Single-core cables rise through the underside of a screened switch. This cover closes the floor between the load's cable row and the mains' row, and stays in place while the installer feeds cables up.

Datum: the top of a 40 mm wide aluminium rail that carries the cover, at the middle of the four poles.

- Cable rows lie 70 mm behind and in front of the rail's middle. Poles are 120 mm apart, each with cores 30 mm thick, two across at 40 mm and two deep at 36 mm. Lugs are up to 38 mm wide.
- Adjoining covers end at the middle of each row.
- M6 threads in the rail: 200 mm left and right.
- Left: the screens' flange, its inner face at 269 mm, starts 4 mm above the rail.
- Right: a side rail begins at 239 mm, 2.5 mm lower; bolt heads start at 249 mm.
- No finger may pass. The rail, not this cover, holds the cables.
- Air from 20 to 55 °C; one a panel, 200 panels a year.

Fingers must stay out while cables go in, and the fitter should see the cores. I use 2 mm clear flame-retardant polycarbonate, cut flat, with one lip bent hot.

The sheet is 138 mm deep, so it stops 1 mm short of the middle of each cable row. Eight notches in each long edge, 33 mm wide and 33.5 mm deep, leave 1.5 mm round a core. With the adjoining cover's notch, each makes an opening 33 × 69 mm, through which a 38 mm lug passes edgewise.

Alone, these openings do not keep fingers out. Empty, each passes a hand; with both cores in, a gap 12.4 mm across is left on either side between them, and a test finger is 12 mm thick. Mains and generator must therefore be off and locked while cables go in. Before either is switched on, each pole's cores in a row get a slit pad of 3 mm EPDM round them, close under the covers: 85 mm wide, with four 28 mm holes at 40 × 36 mm. From the row's middle it reaches 40 mm toward this cover's rail, but only 35 mm toward the adjoining cover's, whose leg stands there. On that side it laps the notch by only 0.5 mm, and over an empty place a finger could push it aside. Where a core is left out, 100 mm of 30 mm flame-retardant polyamide rod is therefore fixed to the rail in its place. The pads are a piece of their own. The model still lacks both pads and rods: I ask the designer of the cable fixings for eight pads with each panel, for this cover's two rows, and for a rod for each core left out.

At the left a lip 25 mm high stands 1 mm inside the screens' flange and closes the 4 mm gap under it. At the right the sheet ends at 246 mm: it laps the side rail by 7 mm and clears the bolt heads.

Two M6 screws hold it in slots 7 × 10 mm. Between them the sheet grows by 400 × 70×10⁻⁶ × 35 = 1 mm, which the slots take up.

CAD program (build123d, mm):

```python
"""Load shield."""

from build123d import *

PANEL_HOLE = 7
GRID = 25
POLE_PITCH = 120
POLES = [(k - 1.5) * POLE_PITCH for k in range(4)]
DECK_PITCH, MAINS_Y = 90, -40
GENERATOR_Y = MAINS_Y + DECK_PITCH
BAR_T = 10
PAD_PITCH = 40
LOAD_SPAN = 130
CABLE_YS = (MAINS_Y - 2 * BAR_T - LOAD_SPAN, MAINS_Y - BAR_T, GENERATOR_Y + BAR_T)  # the pads of load, mains and generator
CABLE_D = 30
CABLE_SPREAD = 36
CABLE_RAIL = (40, 30)
CABLE_RAIL_BOLT = 7.5
CABLE_RAIL_YS = [(k + 0.5) * GRID - CABLE_RAIL_BOLT for k in (-10, -5, 0, 6)]  # one on each side of every row of cables
SCREEN_T = 2
SCREEN_XS = (-270, 270)
SCREEN_INS = (CABLE_RAIL_YS[0] - CABLE_RAIL[0] / 2, CABLE_RAIL_YS[-1] + CABLE_RAIL[0] / 2)  # their inner faces lie on the outer cable rails
SCREEN_GAP = 3
SHIELD_XS, SHIELD_SCREW_XS, SHIELD_SEAM, SHIELD_LIP = (SCREEN_XS[0] + SCREEN_GAP, 246), (-200, 200), 2, 25
SHIELD_YS = (SCREEN_INS[0], *CABLE_YS, SCREEN_INS[1])  # the four shields meet in the rows of cables
SCREEN_GROWTH = 3  # slots let the warm sheets grow
CUT = Mode.SUBTRACT


def strip(path, t, r):
    """Section of bent sheet: t thick about the middle line path, with the inside radius r."""
    points = [Vector(p) for p in path]
    ways = [(b - a).normalized() for a, b in zip(points, points[1:])]
    corners = []
    for side in (1, -1):
        row = []
        for p, a, b in zip(points, ways[:1] + ways, ways + ways[-1:]):
            out = Vector(-a.Y - b.Y, a.X + b.X) / (1 + a.dot(b))
            turn = a.cross(b).Z * side
            row.append((p + out * side * t / 2, 0 if abs(turn) < 1e-6 else r if turn > 0 else r + t))
        corners += row[::-side]
    with BuildSketch() as section:
        Polygon(*[(p.X, p.Y) for p, _ in corners], align=None)
        for p, radius in corners:
            if radius:
                fillet(section.vertices().sort_by_distance(p)[0], radius)
    return section.sketch


def slots(places, between, d, turn=0):
    with BuildSketch() as sketch:
        with Locations(*places):
            SlotCenterToCenter(between, d, rotation=turn)
    return sketch.sketch


def pierce(sketch):
    """Cuts the sketch right through the piece that is being built."""
    extrude(sketch, 1000, both=True, mode=CUT)


k = 1

(near, far), rail = SHIELD_XS, CABLE_RAIL_YS[k]
with BuildPart() as piece:
    section = strip([(near, SHIELD_LIP), (near, SCREEN_T / 2), (far, SCREEN_T / 2)], SCREEN_T, SCREEN_T)
    extrude(Plane.XZ.offset(rail - SHIELD_YS[k + 1] + SHIELD_SEAM / 2) * section, SHIELD_YS[k + 1] - SHIELD_YS[k] - SHIELD_SEAM)
    pierce(slots([(pole + s * PAD_PITCH / 2, y - rail) for pole in POLES for s in (-1, 1) for y in CABLE_YS], CABLE_SPREAD, CABLE_D + 3, 90))  # pads round the cores must close what these leave open
    corners = piece.edges().filter_by(Axis.Z).filter_by_position(Axis.Z, 0, SCREEN_T).group_by(Axis.Y)
    fillet(corners[0] + corners[-1], 3)
    pierce(slots([(x, 0) for x in SHIELD_SCREW_XS], SCREEN_GROWTH, PANEL_HOLE))

result = piece.part
```
